Under the closed deck of a laboratory stirrer, a small motor spins a pair of magnets. It has to hang from the deck, shaft up. Heights are measured from the lower ends of the deck's bosses.
- Two bosses for 2.9 mm screws, 48 mm apart, lie symmetrically about the motor's axis. Their ends are level, and screws enter from below.
- The motor weighs 22 g, and what it turns another 15 g. Its can measures 24.4 mm. A collar of 6 mm diameter, 1.2 mm high, surrounds its 2 mm shaft. Two M2 threads, 3 mm deep and 17 mm apart, lie in line with the bosses.
- A steel disc of 31 mm diameter turns 3.7 mm above the datum, and its 6 mm hub comes down to 0.7 mm. Neither may touch anything.
- The motor runs at up to 5,000 rpm and must not work loose.
- The place is dry. 3,000 are needed a year.

The bosses' ends and the motor's face are parallel, so a flat plate joins them without a bend. I cut it by laser from 1.5 mm aluminium sheet, 58 x 26 mm with rounded corners. The load is only 22 + 15 = 37 g, and bare aluminium lasts in a dry housing.

A 6.2 mm hole in the middle fits the motor's 6 mm collar with 0.1 mm a side. It centres the motor, while the two 2.2 mm holes beside it only pass the M2 screws.

The thickness suits those screws. An M2 x 4 with a 0.5 mm spring washer against vibration keeps 4 - 0.5 - 1.5 = 2 mm in the thread and does not reach its 3 mm bottom. The heads end 2.1 mm above the plate, 1.6 mm below the turning disc.

Two 3.2 mm holes, 48 mm apart, take the screws into the deck. They lie well outside the can, so a screwdriver reaches them from below with the motor fitted.

The model, in FreeCAD:

```python
"""Motor bracket. z = 0 is its underside, on the motor's face; the bosses' ends, from which the brief measures, are at z = 1.5."""

import FreeCAD as App
import Part
from FreeCAD import Vector

MOTOR_PITCH = 17
BRACKET = (58, 26)
BRACKET_T = 1.5
BRACKET_PITCH = 48
BRACKET_HOLES = [(0, 0, 6.2), *[(x * MOTOR_PITCH / 2, 0, 2.2) for x in (-1, 1)], *[(x * BRACKET_PITCH / 2, 0, 3.2) for x in (-1, 1)]]
size = BRACKET
thickness = BRACKET_T
radius = 5
holes = BRACKET_HOLES
middle = (0, 0)

corner = Vector(middle[0] - size[0] / 2, middle[1] - size[1] / 2, 0)
plate = Part.makeBox(size[0], size[1], thickness, corner)
upright = [e for e in plate.Edges if e.BoundBox.ZLength > thickness / 2]
plate = plate.makeFillet(radius, upright)
plate = plate.cut([Part.makeCylinder(d / 2, thickness, Vector(x, y, 0)) for x, y, d in holes])

result = plate
Part.show(result)
```
